This is the input gear of a 40:1 right-angle drive that moves a walking robot's joints and must hold them with the power off.

Positions are along its own axis, from the point nearest the wheel's axis:
- It meets a throated bronze wheel: module 1.25, 40 teeth, right hand, 34 mm between axes.
- Two ball bearings 12 × 21 × 5, inner rings 14.9 mm across; outer ends at −21 and +39.5 mm. The lower one is in the case first.
- It enters through the upper bearing's 21 mm seat, after the wheel is in place.
- An 8 mm driving shaft, with a flat 3 mm from its axis, comes in from the top and ends at +25 mm. It must get no thrust.
- Input torque up to 0.71 N·m; thrust up to 500 N, both ways.
- Grease must be kept from the motor above.
- 16 a year. The shop cannot grind threads.

A 40-tooth wheel at 40:1 means a single start. The wheel's pitch diameter is 50 mm, so 34 mm centres leave 18 mm for the worm. The lead angle is then atan(1.25/18) = 4°, low enough to hold the load.

Sliding on bronze calls for a hard, smooth flank. I use 16MnCr5, turned and threaded in one chucking, then case-hardened and polished. Only the journals are ground.

The thread is 20.5 mm across, so it passes the 21 mm seat and screws in past the wheel. Shoulders of 14.5 mm carry the thrust into the inner rings without touching the outer ones. The lower journal is a push fit, because its bearing is already in the case. A 17 mm flinger under the top bearing throws grease back.

The top has a broached D socket 12 mm deep, with 0.1 mm of play, so the shaft slides and passes no thrust. Below it a 9 mm bore gives the broach its run-out and takes the shaft's end.

CAD program (CadQuery, mm):

```python
"""Worm. Single start, right hand; a groove is centred on +X at z = 0. Its flanks are hardened and polished, not ground"""

import math
import cadquery as cq

MODULE = 1.25
WORM_D = 18
PRESSURE = 20
LEAD = math.pi * MODULE
BEARINGS = {"688": (8, 16, 5, 10.6), "6901": (12, 24, 6, 15.8), "6801": (12, 21, 5, 14.9)}  # bore, outside, width, inner ring
PAD_Y = 38
WORM_FOOT, WORM_PILOT = -21, 1.5  # the top bearing stands proud as a pilot
WORM_TOP = PAD_Y + WORM_PILOT
WORM_HALF, WORM_NECK_D, WORM_SHOULDER, WORM_FLINGER = 6.5, 12, (14.5, 1.5), (17, 1)  # the flinger keeps grease from the motor
WORM_BORE, WORM_SOCKET_L, SOCKET_PLAY = 9, 12, 0.1  # the driving shaft slides in a D socket, and takes neither thrust nor run-out
MOTOR_SHAFT = (8, 20)
MOTOR_FLAT = 3
CHAMFER = 0.4
WORM_JOURNAL = 0.01


def stepped(steps, bore=0.0, edge=CHAMFER):
    """Half section of a turned piece from (from z, to z, diameter) steps, its ends and its bore chamfered."""
    (z0, _, first), (_, z1, last) = steps[0], steps[-1]
    points = [(z, d / 2) for a, b, d in steps for z in (a, b)]
    points[:1] = [(z0, first / 2 - edge), (z0 + edge, first / 2)]
    points[-1:] = [(z1 - edge, last / 2), (z1, last / 2 - edge)]
    r = bore / 2
    points += [(z1, r + edge), (z1 - edge, r), (z0 + edge, r), (z0, r + edge)] if bore else [(z1, 0), (z0, 0)]
    return [(r, z) for z, r in points]


def turned(points):
    """Revolves a half section (r, z) about Z."""
    return cq.Workplane("YZ").polyline(points).close().revolve(360, (0, 0), (0, 1))


WORM_BEARING = BEARINGS["6801"]
WORM_OUTSIDE, WORM_ROOT = WORM_D + 2 * MODULE, WORM_D - 2.5 * MODULE
WORM_GROOVE = LEAD / 2 - 2.5 * MODULE * math.tan(math.radians(PRESSURE))  # at the root
SOCKET_D, SOCKET_FLAT = MOTOR_SHAFT[0] + SOCKET_PLAY, MOTOR_FLAT + SOCKET_PLAY / 2


def worm_section(stock=0.0):
    """Journal, shoulder, neck, thread, neck, flinger, shoulder, journal. The lower journal is a j5 push fit, since its bearing goes into the case first."""
    bore, _, width, _ = WORM_BEARING
    (shoulder, thick), foot, top, ramp = WORM_SHOULDER, WORM_FOOT + width, WORM_TOP - width, (WORM_OUTSIDE - WORM_NECK_D) / 2
    lower = stepped([(WORM_FOOT, foot, bore + 2 * stock), (foot, foot + thick, shoulder), (foot + thick, -WORM_HALF - ramp, WORM_NECK_D)])[:6]
    flinger, lip = WORM_FLINGER[0], top - thick + WORM_FLINGER[1]
    upper = stepped([(WORM_HALF + ramp, top - thick, WORM_NECK_D), (top - thick, lip, flinger), (lip, top, shoulder), (top, WORM_TOP, bore + WORM_JOURNAL + 2 * stock)])[2:10]
    thread = [(WORM_NECK_D / 2, -WORM_HALF - ramp), (WORM_OUTSIDE / 2, -WORM_HALF), (WORM_OUTSIDE / 2, WORM_HALF), (WORM_NECK_D / 2, WORM_HALF + ramp)]
    mouth, floor = SOCKET_D / 2 + CHAMFER, WORM_TOP - WORM_SOCKET_L
    inside = [(mouth, WORM_TOP), (SOCKET_FLAT, WORM_TOP - mouth + SOCKET_FLAT), (SOCKET_FLAT, floor), (WORM_BORE / 2, floor), (WORM_BORE / 2, WORM_FOOT)]
    return lower + thread + upper + inside


def flatted(plane, d, flat):
    """A round with one flat, toward +X."""
    half = math.sqrt((d / 2) ** 2 - flat**2)
    return plane.moveTo(flat, half).threePointArc((-d / 2, 0), (flat, -half)).close()


root, over = WORM_ROOT / 2, WORM_OUTSIDE / 2 + 0.3
flare = WORM_GROOVE / 2 + (over - root) * math.tan(math.radians(PRESSURE))
groove = (
    cq.Workplane("XZ")
    .polyline([(root, -WORM_GROOVE / 2), (over, -flare), (over, flare), (root, WORM_GROOVE / 2)])
    .close()
    .sweep(cq.Wire.makeHelix(LEAD, LEAD, WORM_D / 2), isFrenet=True)
)

worm = turned(worm_section())
for turn in range(-3, 3):
    worm = worm.cut(groove.translate((0, 0, turn * LEAD)))
socket = flatted(cq.Workplane("XY", origin=(0, 0, WORM_TOP)), SOCKET_D, SOCKET_FLAT).extrude(-WORM_SOCKET_L)
worm = worm.cut(socket)

result = worm
```
